Needed: the rear cap of a servo motor, which keeps water jets and dust off the encoder and lets its lead out at the top. Distances count from the joint face, with x across and y up.

- Joint: a 75 mm spigot, 3.5 mm long, with an O-ring. Four blind M3 threads, 6.5 mm deep, at (20, 36), (-36, 20), (-20, -36) and (36, -20).
- Outside at the joint: flush with a body of 79.2 mm over four 47 mm flats and 78.2 mm over its round corners. It may reach 50 mm back.
- Inside: the encoder's plugs reach 30.2 mm; screw heads round its feet need 71.5 mm across.
- Lead outlet on top, centred at 7 mm, 12 mm long and 27 mm wide, on a gasket. Two M3 screws at x = ±9.5 enter 4 mm; water must not follow them. A plug of 7 x 3.7 mm has to pass inside.
- 20,000 a year, taken off for service.

For a thin closed cap with ears and inner ribs, die casting in A380 leaves only the joint, the holes and the plug's window to cut.

The cap is 33.5 mm long with a 2.5 mm rear wall, so its floor lies at 31 mm and clears the plugs by 0.8 mm. The mouth is bored to 75 mm, 4 mm deep, for the spigot. Outside, the flats carry on the body's 0.5° taper.

In the four ears, notches 8.5 mm long sink the screw heads. A 30 mm screw then reaches 5 mm into its thread.

The top wall is too thin for the outlet's screws. Two ribs inside, 6.5 mm wide, thicken it there. The holes are blind, and 1.5 mm of metal remains under their points, so no water gets in along a thread. Between them a 9.6 x 6.6 mm slot lets the plug through.

The model, in CadQuery:

```python
"""Encoder cover."""

import math
import cadquery as cq

SIDE = 80
FLAT = 48  # each of the four flat sides
WAIST = 79  # across the relieved corners
EDGE_R = 2
DRAFT = 0.5  # outside of the die castings
STOCK = 0.5  # on their machined faces
LEAD_IN = 0.5
ROOT_R = 0.4  # in turned corners
HOUSING_AT = 111.5
COVER_AT = 156
REAR_AT = 189.5
EAR = (20, 36)  # the screw in the first ear
M3_CLEAR = 3.4
LARGE_SPIGOT = 75
MOUTH_L = 4  # bore that takes a spigot
BOSS_W = 6.5
CAST_R = 0.8  # at the roots of ribs and bosses
HOUSING_L, COVER_L = COVER_AT - HOUSING_AT, REAR_AT - COVER_AT
COVER_EDGE_R = 1
COVER_NOTCH_R, COVER_NOTCH_L = 3.3, 8.5
COVER_WALL, COVER_DRAFT, COVER_RIB_Y, COVER_RIB_H, COVER_RIB_FROM = 2.5, 1.8, 32, 5.4, 4.3
OUTLET_TAP, OUTLET_DRILL = 4.8, 5.6  # blind, so that no water follows the screws
PLUG_WINDOW = (9.6, 6.6)  # under the outlet: the encoder lead's plug passes
OUTLET_AT = 163
OUTLET_SCREW_Y = 9.5


def slope(degrees):
    return math.tan(math.radians(degrees))


def pinwheel(x, y):
    return [(x, y), (-y, x), (-x, -y), (y, -x)]


COVER_SCREWS = pinwheel(*EAR)
COVER_INSET = HOUSING_L * slope(DRAFT)  # the cover carries on the taper of the body in front of it, which is HOUSING_L long
COVER_TOP = SIDE / 2 - COVER_INSET - (OUTLET_AT - COVER_AT) * slope(DRAFT)


def turned(corners, plane="XZ", origin=(0, 0, 0)):
    """A solid of revolution about the plane's y axis, through (radius, height) corners."""
    return cq.Workplane(plane, origin=origin).polyline(corners).close().revolve(360, (0, 0, 0), (0, 1, 0))


def body_outline(inset, drawn_in=0.0):
    """Four flats, with the corners relieved down to the waist for the mounting bolts."""
    inset += drawn_in
    return (
        cq.Sketch()
        .circle(WAIST / 2 - inset)
        .rect(SIDE - 2 * inset, FLAT - 2 * inset)
        .rect(FLAT - 2 * inset, SIDE - 2 * inset)
        .clean()
        .vertices("not(<X or >X or <Y or >Y)")
        .fillet(EDGE_R + drawn_in)
        .reset()
        .vertices("<X or >X or <Y or >Y")
        .fillet(EDGE_R - drawn_in)
        .reset()
    )


def drafted_body(length, inset=0.0):
    """The outline as a die casting has it: from its front stock, narrowing toward the rear."""
    height = STOCK + length
    rear = body_outline(inset, height * slope(DRAFT)).moved(cq.Location((0, 0, height)))
    return (
        cq.Workplane("XY", origin=(0, 0, -STOCK))
        .placeSketch(body_outline(inset), rear)
        .loft(ruled=True)
    )


def flared_block(width, height, radius, length, angle):
    """A rounded rectangle that widens along its length."""
    grow = length * slope(angle)
    start = cq.Sketch().rect(width, height).vertices().fillet(radius).reset()
    end = cq.Sketch().rect(width + 2 * grow, height + 2 * grow).vertices().fillet(radius + grow).reset()
    return cq.Workplane("XY").placeSketch(start, end.moved(cq.Location((0, 0, length)))).loft(ruled=True)


OUTSIDE = 56


def cover_casting():
    room, floor = LARGE_SPIGOT / 2 - 0.3, COVER_L - COVER_WALL
    casting = drafted_body(COVER_L, COVER_INSET).faces(">Z").edges().fillet(COVER_EDGE_R)

    # room for the screws' heads, open to both sides of their ears
    r = COVER_NOTCH_R - 0.1
    notch = flared_block(4 * r, 4 * r, r, COVER_NOTCH_L, 2)
    for x, y in COVER_SCREWS:
        casting = casting.cut(
            notch.translate((x + math.copysign(r, x), y + math.copysign(r, y), COVER_L - COVER_NOTCH_L))
        )

    cavity = (
        turned([(0, -STOCK), (room, -STOCK), (room - floor * slope(COVER_DRAFT), floor), (0, floor)])
        .faces(">Z")
        .edges()
        .fillet(1.5)
    )
    casting = casting.cut(cavity)

    # two ribs, which take the outlet's screws
    rib = flared_block(BOSS_W, COVER_RIB_H, 1, floor + 0.5 - COVER_RIB_FROM, COVER_DRAFT)
    for x in (-OUTLET_SCREW_Y, OUTLET_SCREW_Y):
        casting = casting.union(rib.translate((x, COVER_RIB_Y + COVER_RIB_H / 2, COVER_RIB_FROM)))

    wall_slope = floor * slope(COVER_DRAFT) / (floor + STOCK)

    def on_cavity(p):
        """Whether a rib's corner lies on the cavity's wall, its rounded root or its floor."""
        return p.z > floor - 2 or math.hypot(p.x, p.y) > room - (p.z + STOCK) * wall_slope - 0.01

    def at_rib_root(edge):
        """Whether an edge joins a rib to the wall or the floor of the cover."""
        c = edge.Center()
        beside = 5 < abs(c.x) < 14 and 30 < c.y < 37.5 and 4 < c.z < floor + 0.2
        return beside and on_cavity(edge.startPoint()) and on_cavity(edge.endPoint())

    return casting.edges().filter(at_rib_root).fillet(CAST_R)


# machined front face and the bore for the spigot
mouth = (
    turned(
        [
            (0, -1),
            (OUTSIDE, -1),
            (OUTSIDE, 0),
            (LARGE_SPIGOT / 2 + LEAD_IN, 0),
            (LARGE_SPIGOT / 2, LEAD_IN),
            (LARGE_SPIGOT / 2, MOUTH_L),
            (0, MOUTH_L),
        ]
    )
    .faces(">Z")
    .edges()
    .fillet(ROOT_R)
)
screw_holes = cq.Workplane("XY").pushPoints(COVER_SCREWS).circle(M3_CLEAR / 2).extrude(COVER_L)
plug_window = (
    cq.Workplane("XZ", origin=(0, SIDE / 2, OUTLET_AT - COVER_AT))
    .slot2D(*PLUG_WINDOW)
    .extrude(8.5)
)
cover = cover_casting().cut(mouth).cut(screw_holes).cut(plug_window)

# two blind M3 in the top, at the major diameter, that end in the drill's point
for x in (-OUTLET_SCREW_Y, OUTLET_SCREW_Y):
    thread = turned(
        [
            (0, 0),
            (3 / 2, 0),
            (3 / 2, -OUTLET_TAP),
            (2.5 / 2, -OUTLET_TAP),
            (2.5 / 2, -OUTLET_DRILL),
            (0, -OUTLET_DRILL - 2.5 / 2 * slope(20)),
        ],
        "XY",
        (x, COVER_TOP, OUTLET_AT - COVER_AT),
    )
    cover = cover.cut(thread)

result = cover
```
